This plate holds two live brush holders behind a motor's earthed metal end shield, at up to 30 V. Datum is the shield's flat rear face and the shaft's axis; angles run anticlockwise seen from the front, 90° up.

The shield is 32 mm across, with M1.6 threads at 10.5 mm radius, 245 and 295°. Two 0.7 mm wires leave it through 1.8 mm holes at 12 mm radius, 72 and 108°.

Both holders are 3.6 mm thick. The left one must be centred 3.8 mm behind the shield; the right one stands on a separate spacer. Each is held by two countersunk M1.6 screws from the shield's side, 9.2 mm from the axis: left at 126 and 194°, right at -14 and 54°. A live spring post with a 2.04 mm knurled tail, 1.5 mm long, presses in from behind at x -10.84, y -5.60.

Slip rings 12 mm across turn 2.3 mm behind the shield. Brush springs press with 0.35 N. Yearly need: 300.

The plate must insulate, hold a pressed post and stay flat, so I use phenolic laminate sheet, drilled and milled to outline in one holding. No mould is worth buying for 300.

Thickness follows from the left holder: 3.8 - 1.8 = 2.0 mm. The screw heads are live and face the earthed shield, so their countersinks go 0.4 mm deeper than flush. Each cone is 1.3 mm deep and leaves 0.7 mm of straight hole beneath.

The outline is a 28 mm disc, inside the shield's edge. Its top is cut flat 9.8 mm above the axis. The wire holes start at 10.5 mm, so the leads come out 0.7 mm clear of the plate.

The rings turn only 0.3 mm behind the plate. A 12.8 mm bore is larger than they are, so a rotor that shifts forward does not rub. The post's hole is 2 mm for its knurl, and the two fixing holes are 1.8 mm.

The model, in CadQuery:

```python
"""Ring plate. Z = 0 is its rear face, 2 mm behind the shield; Z points forward, and the face at Z = 2 lies on the shield."""

from math import atan2, cos, degrees, hypot, radians, sin
import cadquery as cq


def polar(r, angle):
    return r * cos(radians(angle)), r * sin(radians(angle))


CLEAR = {1.6: 1.8, 2: 2.2, 2.5: 2.7}  # ISO 273: medium for M1.6, fine for the others
FLAT_HEAD = {1.6: (3, 1), 2: (3.8, 1.2), 2.5: (4.7, 1.5)}  # ISO 2009
SINK_D = {size: size + 2 * high for size, (d, high) in FLAT_HEAD.items()}  # takes a flat head flush
SMALL = 1.6
HOLDER_SCREWS = (polar(9.2, -20), polar(9.2, 48))
POST_AT = (10.2, -6.7)
POST_TAIL_D = 2
PLATE_D, PLATE_BORE, PLATE_T, HEAD_SINK = 28, 12.8, 2, 0.4  # live screw heads lie sunk, clear of the shield
RING_PLATE_TOP = 9.8
RING_TURN = 6
RING_PLATE_SCREWS = (polar(10.5, 245), polar(10.5, 295))


def sunk_hole(points, size, sink):
    """A clearance hole for a countersunk screw whose head lies sink below the face."""
    return points.cskHole(CLEAR[size], SINK_D[size] + 2 * sink, 90)


def turned_over(point, turn, side):
    """A point of the +X brush gear, turned up by turn, on that side."""
    x, y = polar(hypot(*point), degrees(atan2(point[1], point[0])) + turn)
    return side * x, y


def plate_blank(top):
    above = cq.Workplane("XY").box(PLATE_D, PLATE_D, PLATE_T, centered=(True, False, False))
    return (
        cq.Workplane("XY")
        .circle(PLATE_D / 2)
        .circle(PLATE_BORE / 2)
        .extrude(PLATE_T)
        .cut(above.translate((0, top, 0)))
    )


def holder_screws(turn, sides=(1, -1)):
    return [turned_over(p, turn, side) for side in sides for p in HOLDER_SCREWS]


plate = plate_blank(RING_PLATE_TOP).faces(">Z").workplane(origin=(0, 0, PLATE_T))
plate = sunk_hole(plate.pushPoints(holder_screws(RING_TURN)), SMALL, HEAD_SINK)
plate = (
    plate.pushPoints([turned_over(POST_AT, RING_TURN, -1)])
    .hole(POST_TAIL_D)
    .pushPoints(RING_PLATE_SCREWS)
    .hole(CLEAR[SMALL])
)

result = plate
```
